- Carries the slow side of a robot joint's gear to the next link: 54 N m peak, about its axis or tilting it.
- Datum: the joint housing's front face, plus into the joint; angles from the link's pin notch.
- Gear ring: Ø60, face at +3, twelve M3 clearance holes on Ø54 from 0°. Screws enter from the link's side.
- Link: bore Ø81 (Ø81.8 at the mouth), 11 deep, face at -1; sixteen radial countersunk M3 holes at -7.39, first at 11.25°; notch for a 3 mm pin at 0°, -4.2.
- A slide ring, Ø83.8 inside, shares the 1 mm seam.
- Shaft bearing, Ø26 x 5, slides between -2 and +3, with a 1 mm spring behind.
- Lip seal for a Ø74 land, +0.3 to +3.3.
- Wire tube: Ø12 stem; its head seats at -11.5 with three M2.5 on Ø18.
- Grease inside, splashes outside. 6,000 a year.

Every seat here is round and shares one axis, so the piece is turned from 6061-T6 bar. The recess is milled, and the radial threads are drilled in a jig.

The spigot is Ø80.91, and its 6.5 mm wall gives each M3 two diameters of thread. The threads sit at -7.29, 0.1 mm nearer the shoulder than the link's countersinks, so the screws pull the Ø83.4 collar hard against the link's face. At 54 N m each carries 54 / (0.0405 x 16) = 83 N, the worst twice that in tilting.

Between spigot and hub a 9 mm deep recess takes out weight and makes room for the twelve screw heads. It leaves a 5.5 mm disc under them. A 1.5 mm deep lip centres the flange on the gear ring.

The Ø74 land is hard-anodised, 0.03 mm thick, and polished to Ra 0.2 to 0.8 without spiral marks, with the fits and threads masked. Bare 6061-T6 has about 95 HB, where a rubber lip wants at least 30 HRC, some 285 HB; grit from the splashes would help the lip wear a groove, and grease would get out. Half of the layer grows outward, so the land is turned to Ø73.97 and comes out at Ø74.

The hub keeps its full length to -11.5, so the tube's head has a square face and its stem a long Ø12 pilot. The bearing's pocket starts at -3, which leaves the spring its 1 mm.

The model, in FreeCAD:

```python
"""Large output flange."""

import math
import FreeCAD as App
import Part
from FreeCAD import Vector

SEAM = 1  # between a housing and the port that it turns
LEAD_IN = 0.4
SLIP = 0.045
SUNK = 0.15  # a countersunk head under its face
DRAW = 0.1  # a spigot's threads lie so much nearer its shoulder than the countersinks: the screws draw the shoulder tight
SEAT = 0.004
PRESS = 0.008
DOWEL = 3
DOWEL_AT = 3.2
DOWEL_OUT = 2.5
CLEAR = {2.5: 2.9, 3: 3.4, 4: 4.5, 6: 6.6}
BEARING_WIDTH = 5
FLANGE_HUB = 14.7
FLANGE_FLOOR = -2.5
WAVE_SPRING = 1
SPLINE_PILOT = 1.5
TUBE_SCREW = 2.5
TUBE_SCREWS = 3


def countersink(screw):
    return 2.24 * screw + 2 * SUNK


class Port:
    """A rim under a rubber band, which takes a spigot and a ring of radial countersunk screws."""

    def __init__(self, outer, bore, band, screw, screws, thread):
        self.bore = bore
        self.band = band
        self.screw = screw
        self.thread = thread  # wall of the spigot
        self.rim = outer - 1
        self.sink = countersink(screw)
        self.screw_z = self.sink / 2 + 0.6 - band  # as far from the rim's face as the band covers
        self.angles = [(k + 0.5) * 360 / screws for k in range(screws)]


class Module:
    """One size of joint. z runs from the output seam to the cap, and the side port looks along x. Round sizes are radii."""

    def __init__(self, port, spline, spline_z, inner_circle, inner_screws, bore, screw, bearing, tube):
        self.port = port
        self.spline = spline
        self.spline_z = spline_z
        self.inner_circle = inner_circle
        self.inner_screws = inner_screws
        self.screw = screw
        self.bearing = bearing  # the front bearing, outside
        self.tube = tube  # the cable tube, outside
        self.land = bore - 3
        self.nose = -SEAM - port.band
        self.tube_circle = tube + 3


LARGE = Module(port=Port(45, 40.5, 10.5, 3, 16, 6.5), spline=30, spline_z=3, inner_circle=27, inner_screws=12,
               bore=40, screw=3, bearing=13, tube=6)
UP = Vector(0, 0, 1)
DOWN = Vector(0, 0, -1)


def polar(radius, degrees, z=0):
    return Vector(radius * math.cos(math.radians(degrees)), radius * math.sin(math.radians(degrees)), z)


def circle_of(radius, count, z):
    return [polar(radius, k * 360 / count, z) for k in range(count)]


def inner_holes(m, z):
    return circle_of(m.inner_circle, m.inner_screws, z)


def tube_holes(m, z):
    return circle_of(m.tube_circle, TUBE_SCREWS, z)


def round_piece(*corners):
    points = [Vector(r, 0, z) for r, z in corners]
    return Part.Face(Part.makePolygon(points + points[:1])).revolve(Vector(0, 0, 0), UP, 360)


def ring(inner, outer, z0, z1):
    base = Vector(0, 0, z0)
    return Part.makeCylinder(outer, z1 - z0, base).cut(Part.makeCylinder(inner, z1 - z0, base))


def tap_spigot(port, face_z):
    """The radial screw holes of a spigot, and the hole of the pin that clocks it."""
    holes = [Part.makeCylinder(port.screw / 2, port.rim - port.bore + port.thread + 0.5,
                               polar(port.rim, a, face_z + port.screw_z + DRAW), -polar(1, a))
             for a in port.angles]
    holes.append(Part.makeCylinder(DOWEL / 2 - PRESS, DOWEL_OUT + port.thread + 0.5,
                                   Vector(port.bore + DOWEL_OUT, 0, face_z - DOWEL_AT), Vector(-1, 0, 0)))
    return holes


def output_flange_profile(m):
    spigot, collar, back, seat = m.port.bore - SLIP, m.port.bore + 1.2, m.spline_z + SPLINE_PILOT, m.spline_z - BEARING_WIDTH - WAVE_SPRING
    outside = [(spigot - LEAD_IN, m.nose), (spigot, m.nose + LEAD_IN), (spigot, -SEAM), (collar, -SEAM), (collar, -0.2), (m.land, -0.2), (m.land, back - LEAD_IN), (m.land - LEAD_IN, back)]
    pilot = m.tube + 2 * SEAT
    inside = [(pilot + LEAD_IN, m.nose), (pilot, m.nose + LEAD_IN), (pilot, seat),
              (m.bearing + SEAT, seat), (m.bearing + SEAT, m.spline_z - LEAD_IN), (m.bearing + LEAD_IN, m.spline_z),
              (m.spline, m.spline_z), (m.spline, back - LEAD_IN), (m.spline + LEAD_IN, back)]
    return outside, inside


m = LARGE

outside, inside = output_flange_profile(m)
piece = round_piece(*outside, *inside[::-1])  # the seal's land is drawn as hard-anodised and polished
piece = piece.cut(ring(FLANGE_HUB, m.port.bore - m.port.thread, m.nose, FLANGE_FLOOR))
holes = [Part.makeCylinder(CLEAR[m.screw] / 2, m.spline_z - FLANGE_FLOOR, p, DOWN) for p in inner_holes(m, m.spline_z)]
holes += [Part.makeCylinder(TUBE_SCREW / 2, FLANGE_FLOOR - m.nose, p, UP) for p in tube_holes(m, m.nose)]
holes += tap_spigot(m.port, -SEAM)

result = piece.cut(holes)
Part.show(result)
```
